Beakers go in and out of a dye dispenser six at a time, in a tray carried by two handles. This part holds the beakers upright and steadies the handles.

It stands on a stainless floor plate 290 x 188 mm, to which it is welded. Datum is the plate's centre. The beakers stand on the plate in three columns and two rows at 85 mm pitch; each is 70 mm across and 95 mm high, and must leave enough glass showing to be grasped.

The handles are bent from 6 mm rod. Their legs stand on the plate at 135 mm either side of the centre lengthways, and 50 mm either side of it crossways. Bending lets the distance between a handle's two legs vary by up to 1.1 mm. They are put in from above and welded to the plate. Wet use; 80 a year.

A U-shaped cover in 1.5 mm 304 stainless, open side down, is enough: two bends make the legs and the top in one piece. It is 290 x 180 mm and 60 mm high, so it holds a beaker well above its middle and leaves 35 mm of glass to grasp.

Six 72 mm holes give the beakers 1 mm all round. At 85 mm pitch the webs between them are 13 mm wide.

The handle legs pass the top on their way to the floor plate. Two round 6.3 mm holes would accept only 0.3 mm of error in the legs' distance, and some handles would have to be sprung in. So the front leg gets a round hole that locates the handle. The rear leg gets a slot of 6.3 x 8.5 mm along the handle's span. Together they accept 0.15 + 1.25 = 1.4 mm either way, more than the 1.1 mm expected. Sideways both still hold the rod closely. All openings are cut in the flat.

The model, in build123d:

```python
"""Tray top."""

import math
from build123d import *

CUT = Mode.SUBTRACT
SIDES = (-1, 1)  # front, rear
TRAY = (290, 180, 60)
BEAKER_D = 70
BEAKER_PITCH = 85
HANDLE_LEGS = (270, 100)
LEG_HOLE, LEG_SLOT = 6.3, 8.5  # a hole locates a tray handle's front leg; a slot along the span takes the rear one


def grid(along_x, along_y):
    return [(i * along_x / 2, k * along_y / 2) for i in SIDES for k in SIDES]


def boss(d, z0, z1, *centres, mode=Mode.ADD, on=Plane.XY):
    with Locations(*[on.location * Pos(x, y, (z0 + z1) / 2) for x, y in centres or [(0, 0)]]):
        Cylinder(d / 2, abs(z1 - z0), mode=mode)


def bore(d, z0, z1, *centres, on=Plane.XY):
    boss(d, z0, z1, *centres, mode=CUT, on=on)


def band(wheels, offset, closed):
    """The edges of a line that wraps wheels (x, y, radius; negative to pass on the other side), `offset` further out."""
    runs = []
    for (x0, y0, r0), (x1, y1, r1) in zip(wheels, wheels[1:] + wheels[:closed]):
        step = Vector(x1 - x0, y1 - y0)
        way = step.normalized().rotate(Axis.Z, -math.degrees(math.asin((r1 - r0) / step.length)))
        out = Vector(way.Y, -way.X)
        runs.append((Vector(x0, y0) + out * (r0 + offset), Vector(x1, y1) + out * (r1 + offset), way))
    arcs = [Edge.make_tangent_arc(a[1], a[2], b[0]) for a, b in zip(runs, runs[1:] + runs[:closed])]
    return [Edge.make_line(a, b) for a, b, _ in runs] + arcs, runs[0][0], runs[-1][1]


def fold(corners, t, width, on=Plane.XZ, start=0, radius=None):
    """Folded sheet: one face runs through the corners, the metal lies to its left, and it is `width` wide from `start` along the plane's normal."""
    points, wheels = [Vector(c) for c in corners], []
    for a, b, c in zip(points, points[1:], points[2:]):
        u, v = (b - a).normalized(), (c - b).normalized()
        r = (radius or t) + t if u.cross(v).Z > 0 else -(radius or t)
        centre = b + (Vector(-u.Y, u.X) + Vector(-v.Y, v.X)) * (r / (1 + u.dot(v)))
        wheels.append((centre.X, centre.Y, r))
    wheels = [(*corners[0], 0), *wheels, (*corners[-1], 0)]
    (near, a0, a1), (far, b0, b1) = band(wheels, 0, False), band(wheels, -t, False)
    section = Face(Wire(near + far + [Edge.make_line(a0, b0), Edge.make_line(a1, b1)]))
    extrude(on.offset(start) * section, width, dir=on.z_dir)


def beaker_places():
    return [(i * BEAKER_PITCH, k * BEAKER_PITCH / 2) for i in (-1, 0, 1) for k in SIDES]


half, legs = TRAY[1] / 2, grid(*HANDLE_LEGS)
with BuildPart() as part:
    fold([(half, 0), (half, TRAY[2]), (-half, TRAY[2]), (-half, 0)], 1.5, TRAY[0], Plane.YZ, -TRAY[0] / 2)
    bore(BEAKER_D + 2, TRAY[2] - 2, TRAY[2], *beaker_places())
    bore(LEG_HOLE, TRAY[2] - 2, TRAY[2], *[(x, y) for x, y in legs if y < 0])
    with BuildSketch(Plane.XY.offset(TRAY[2])):
        with Locations(*[(x, y) for x, y in legs if y > 0]):
            SlotOverall(LEG_SLOT, LEG_HOLE, rotation=90)
    extrude(amount=-2, mode=CUT)

result = part.part
```
